- Wrist body of a powered prosthetic hand: it encloses the control board and carries the hand on the forearm.
- Datum: middle of the underside; x toward the thumb, y to the back, z up.
- Board 42.5 x 28 x 1.2 mm, upright, faces at y 4.3 and 5.5, lower edge at z 9; it goes in from above.
- Socket panel 13.4 x 23.9 x 2 mm, flush in the +x side, centred at z 19, with screws at y -3, z 13 and 25.
- Two servo plugs go in through the panel, along the board's front face: each 2.5 mm in y and 7.8 mm in z, with a 1 mm key on top, centred at y 3.03, z 13.5 and 24.5.
- Three 1.2 mm wires leave through the -x side.
- Foot plate 39 x 17 x 2.5 mm, flush underneath, with screws at x ±16, y ±5. An M4 bolt head, 7 mm across flats and 2.8 high, lies on it.
- Cap above, seam at z 44: lip 42.4 x 17.4 mm, 6 deep. Screws at x ±14, z 40 from behind; at x ±10.5, y -5.8 from below.
- Bending at the underside: 5 N m.
- Room: 55 x 26 x 50 mm.
- 20 a year.

The housing is a thin box with many inner features, wanted 20 times a year. Powder-printed PA12 makes it in one piece without a tool. It is printed open end up, so that the walls stay flat; the powder is emptied out and the screw pilots are drilled afterwards.

The box is 47 x 22 x 44 mm with 2 mm walls. Slots in ribs on both side walls guide the board: 1.6 mm wide for a 1.2 mm board, with a flared mouth. The guide behind the window is also the panel's seat.

The floor is 4.5 mm thick where the foot plate isn't let in. Above the plate, a blind hexagon of 7.2 mm across flats keeps the bolt head from turning, and its 1.5 mm roof shuts it in. Four bosses give the foot screws their depth of thread, since they carry the bending.

Two tubes on the front wall, bored 5 mm, let screws come up from below to hold the cap's front. The wire hole is 4.4 mm and chamfered at both faces, so that it can't cut the insulation.

The part in build123d (millimetres):

```python
"""Wrist housing."""

from build123d import *

SEAT_PLAY = 0.2  # a side, where a printed seat takes a bought part
PRINT_PLAY = 0.3  # a side, round the foot plate
RUNNING_GAP = 0.5  # in front of the servo plugs and above them, where they pass the guide
LEAD_IN = 0.4
CAP_SCREW = (2.2, 8, 3.8, 0.8)  # countersunk
TAPPING_PILOT = 1.75
TAPPING_CLEAR = 2.6
TAPPING_DEPTH = 7
CAP_SCREW_SINK = 0.2
COUNTERSINK = (CAP_SCREW[2] - TAPPING_CLEAR) / 2 + CAP_SCREW_SINK
STUD_HEAD = 2.8
HEX_AF = 7
FOOT_W, FOOT_D, FOOT_T, FOOT_CORNER = 39, 17, 2.5, 2
FOOT_SCREWS = [(x, y) for x in (-16, 16) for y in (-5, 5)]
WRIST_W, WRIST_H = 47, 44
WRIST_D = 22
WRIST_EDGE, SEAM = 0.6, 0.3
WALL = 2
FLOOR = FOOT_T + WALL
STUD_BOSS_D, STUD_ROOF, BOSS_D = 11.5, 1.5, 5.5
WINDOW_Z, WINDOW_H, WINDOW_W = 19, 24.5, 14
LEAD_HOLE_D, LEAD_HOLE_Y, LEAD_HOLE_Z = 4.4, -0.5, 11.2
TUBE_X, TUBE_Y, TUBE_D, TUBE_BORE = 10.5, -5.8, 7.4, 5  # two screws come up these and hold down the cap's front
CAP_LIP = 6
CAP_SCREW_X = 14
CAP_SCREW_Z = -4
TUBE_TOP = WRIST_H - CAP_LIP
BOARD_H = 28
BOARD_T = 1.2
BOARD_Y, BOARD_Z = 5.5, 23  # the middle of its underside
BOARD_PLAY = 0.5  # its room under the cap
BOARD_ROOM = BOARD_Z + BOARD_H / 2 + BOARD_PLAY
RAIL_T, RAIL_LIP = 1.6, 1.2  # its guides: how far they stand off the side walls, and the lip before the slot
PITCH = 2.54  # of servo plugs
SOCKET_Z = [WINDOW_Z - 5.5, WINDOW_Z + 5.5]
SOCKET_Y = BOARD_Y - BOARD_T - PITCH / 2
PANEL_SCREWS = [(-3, z) for z in (-6, 6)]  # from the window's middle
PLUG_W = 7.8
PLUG_T = 2.5
PLUG_KEY = (1, 0.8)
FORWARD = (0, -1, 0)
UP = (0, 0, 1)
OUTWARD = (1, 0, 0)
INWARD = (-1, 0, 0)
LOW = (Align.CENTER, Align.CENTER, Align.MIN)


def block(x0, x1, y0, y1, z0, z1):
    return Solid.make_box(x1 - x0, y1 - y0, z1 - z0, Plane((x0, y0, z0)))


def hole(at, along, d, depth, lead_in=LEAD_IN):
    """The room of a hole that starts at a face, with a chamfered mouth."""
    r = d / 2
    with BuildPart() as room:
        with BuildSketch(Plane.XZ):
            Polygon((0, -0.1), (r + lead_in + 0.1, -0.1), (r, lead_in), (r, depth), (0, depth), align=None)
        revolve(axis=Axis.Z)
    return Plane(at, z_dir=along) * room.part


side, back, board_low = WRIST_W / 2 - WALL, WRIST_D / 2 - WALL, BOARD_Z - BOARD_H / 2
slot, stud_room = (BOARD_Y - BOARD_T - SEAT_PLAY, BOARD_Y + SEAT_PLAY), STUD_HEAD + SEAT_PLAY
with BuildPart() as housing:
    with BuildSketch():
        RectangleRounded(WRIST_W, WRIST_D, WRIST_EDGE)
    extrude(amount=WRIST_H)
    chamfer(housing.edges().filter_by(Plane.XY), SEAM)
    with BuildSketch(Plane.XY.offset(FLOOR)):
        RectangleRounded(2 * side, 2 * back, 1)
    extrude(amount=WRIST_H, mode=Mode.SUBTRACT)
    chamfer(housing.faces().sort_by(Axis.Z)[-1].inner_wires()[0].edges(), LEAD_IN)

    # Guides for the board on both side walls; the one behind the window is also the panel's seat
    add(block(-side, RAIL_T - side, slot[0] - RAIL_LIP, back, FLOOR, BOARD_ROOM))
    add(block(side - RAIL_T, side, -back, back, FLOOR, BOARD_ROOM))
    with BuildSketch(Plane.YZ):
        mouth = 1.5 * LEAD_IN
        Polygon(
            (slot[0], board_low), (slot[1], board_low), (slot[1], BOARD_ROOM - mouth), (slot[1] + mouth, BOARD_ROOM),
            (slot[0] - mouth, BOARD_ROOM), (slot[0], BOARD_ROOM - mouth), align=None,
        )
    extrude(amount=side, both=True, mode=Mode.SUBTRACT)

    # Underside: the foot plate's recess, and over it a blind hexagon that shuts in the stud's head
    with Locations((0, 0, FLOOR)):
        Cylinder(STUD_BOSS_D / 2, FOOT_T + stud_room + STUD_ROOF - FLOOR, align=LOW)
        with Locations(*FOOT_SCREWS):
            Cylinder(BOSS_D / 2, board_low - BOARD_PLAY - FLOOR, align=LOW)
    with BuildSketch():
        RectangleRounded(FOOT_W + 2 * PRINT_PLAY, FOOT_D + 2 * PRINT_PLAY, FOOT_CORNER)
    extrude(amount=FOOT_T, mode=Mode.SUBTRACT)
    chamfer(housing.faces().sort_by(Axis.Z)[0].inner_wires()[0].edges(), LEAD_IN)
    with BuildSketch(Plane.XY.offset(FOOT_T)):
        RegularPolygon(HEX_AF / 2 + SEAT_PLAY / 2, 6, major_radius=False)
    extrude(amount=stud_room, mode=Mode.SUBTRACT)
    chamfer(housing.faces().filter_by(Plane.XY).sort_by(Axis.Z)[1].inner_wires()[0].edges(), SEAM)

    with BuildSketch(Plane.XY.offset(FLOOR)):  # screw tubes on the front wall
        with Locations((-TUBE_X, TUBE_Y), (TUBE_X, TUBE_Y)):
            Circle(TUBE_D / 2)
            Rectangle(TUBE_D, TUBE_D / 2 + SEAM, align=(Align.CENTER, Align.MAX))
    extrude(amount=TUBE_TOP - FLOOR)
    with BuildSketch(Plane.YZ.offset(side).shift_origin((side, 0, WINDOW_Z))):  # bosses for the panel's screws
        with Locations(*PANEL_SCREWS):
            Circle(BOSS_D / 2)
    extrude(amount=-TAPPING_DEPTH - 1)
    for x in (-TUBE_X, TUBE_X):
        add(hole((x, TUBE_Y, FOOT_T), UP, TUBE_BORE, TUBE_TOP - WALL - FOOT_T, SEAM), mode=Mode.SUBTRACT)
        add(hole((x, TUBE_Y, TUBE_TOP - WALL), UP, TAPPING_CLEAR, WALL + 1, 0.2), mode=Mode.SUBTRACT)
    for x, y in FOOT_SCREWS:
        add(hole((x, y, FOOT_T), UP, TAPPING_PILOT, board_low - FOOT_T, 0.2), mode=Mode.SUBTRACT)
    for x in (-CAP_SCREW_X, CAP_SCREW_X):
        add(hole((x, WRIST_D / 2, WRIST_H + CAP_SCREW_Z), FORWARD, TAPPING_CLEAR, WALL + 1, COUNTERSINK), mode=Mode.SUBTRACT)

    with BuildSketch(Plane.YZ.offset(WRIST_W / 2)):  # window for the socket panel
        with Locations((0, WINDOW_Z)):
            RectangleRounded(WINDOW_W, WINDOW_H, 1)
    extrude(amount=-WALL, mode=Mode.SUBTRACT)
    chamfer(housing.faces().sort_by(Axis.X)[-1].inner_wires()[0].edges(), SEAM)
    plugs = (SOCKET_Y - PLUG_T / 2 - RUNNING_GAP, slot[1], board_low, SOCKET_Z[1] + PLUG_W / 2 + PLUG_KEY[0] + RUNNING_GAP)
    add(block(side - RAIL_T, side, *plugs), mode=Mode.SUBTRACT)
    for y, z in PANEL_SCREWS:
        add(hole((side, y, WINDOW_Z + z), INWARD, TAPPING_PILOT, TAPPING_DEPTH, 0.2), mode=Mode.SUBTRACT)
    for x, way in ((-WRIST_W / 2, OUTWARD), (-side, INWARD)):  # the long lead's hole has no edge on either side
        add(hole((x, LEAD_HOLE_Y, LEAD_HOLE_Z), way, LEAD_HOLE_D, WALL), mode=Mode.SUBTRACT)

result = housing.part
```
